- Lies inside the plastic back of a robot's tilting head. It spreads the pull of two support arms, and carries a circuit module. Origin: the head's middle, y up.
- Head back: 2.2 mm nylon with a flat floor, 187 x 103 mm inside, corners R18. The arms are outside it, with M4 threads at x = ±20, y = 13 and -38.
- Cables enter through a 20 mm hole in the nylon at y = -13. They move with every nod and must not chafe. Inside, a tie holds them on a 3 mm high mount, which is stuck to this plate at x = 20, y = -13.
- USB module: 48 x 32 mm, 19 g, holes at (65, -10) and (83, -10).
- A hood outside the back is screwed on with M3 at x = ±50, y = -28, and needs something firm to hold it.
- Load: a 1.2 kg head; 3.2 N m about the tilt axis. The servo drives one arm only, whose two screws are 51 mm apart: 63 N a screw.
- 60 a year.

Four screw heads on 2.2 mm nylon would dent it and work loose as the head nods. A 2 mm aluminium plate clamps the nylon against the arms instead, and spreads 63 N a screw over a wide area.

It is a flat laser-cut blank of 180 x 94 mm with 12 mm corners. That fills most of the floor and leaves about 4 mm round it for scatter in the printed back.

The arm screws pass through 4.5 mm holes. Two 4.2 mm holes at x = ±50 take pressed-in M3 nuts, so the hood is held by metal and can be screwed on from outside with the head closed. Two more take standoffs for the module, which may overhang the plate's edge.

The cable hole is 24 mm, against 20 in the nylon. The leads therefore bear on plastic and never on the cut aluminium edge. Where they turn toward the module, the tie's mount lifts them over it.

CAD program (CadQuery, mm):

```python
"""Head carrier."""

import cadquery as cq

CLEAR = {3: 3.4, 4: 4.5, 5: 5.5, 6: 6.6}  # clearance holes, ISO 273 medium
CLINCH_HOLE = {3: 4.2, 4: 5.4}


def both_sides(*points):
    """Each point and its mirror image in x."""
    return [(side * x, *rest) for x, *rest in points for side in (-1, 1)]


CARRIER = (180, 94, 2)
BRACKET_SCREWS = both_sides((20, 13), (20, -38))
HEAD_CABLE_Y = -13
HEAD_CABLE_HOLE = 20
HUB_AT = (74, -6)
HUB_HOLES = [(-9, -4), (9, -4)]
HOOD_SCREWS = both_sides((50, -28))


def hub_holes():
    return [(HUB_AT[0] + x, HUB_AT[1] + y) for x, y in HUB_HOLES]


carrier = (
    cq.Workplane("XY")
    .box(*CARRIER, centered=(True, True, False))
    .edges("|Z")
    .fillet(12)
    .faces(">Z")
    .workplane(origin=(0, 0, 0))
    .pushPoints(BRACKET_SCREWS)
    .hole(CLEAR[4])
    .pushPoints(hub_holes() + HOOD_SCREWS)
    .hole(CLINCH_HOLE[3])
    .pushPoints([(0, HEAD_CABLE_Y)])
    .hole(HEAD_CABLE_HOLE + 4)  # the cables bear on the nylon back, not on this edge
)

result = carrier
```
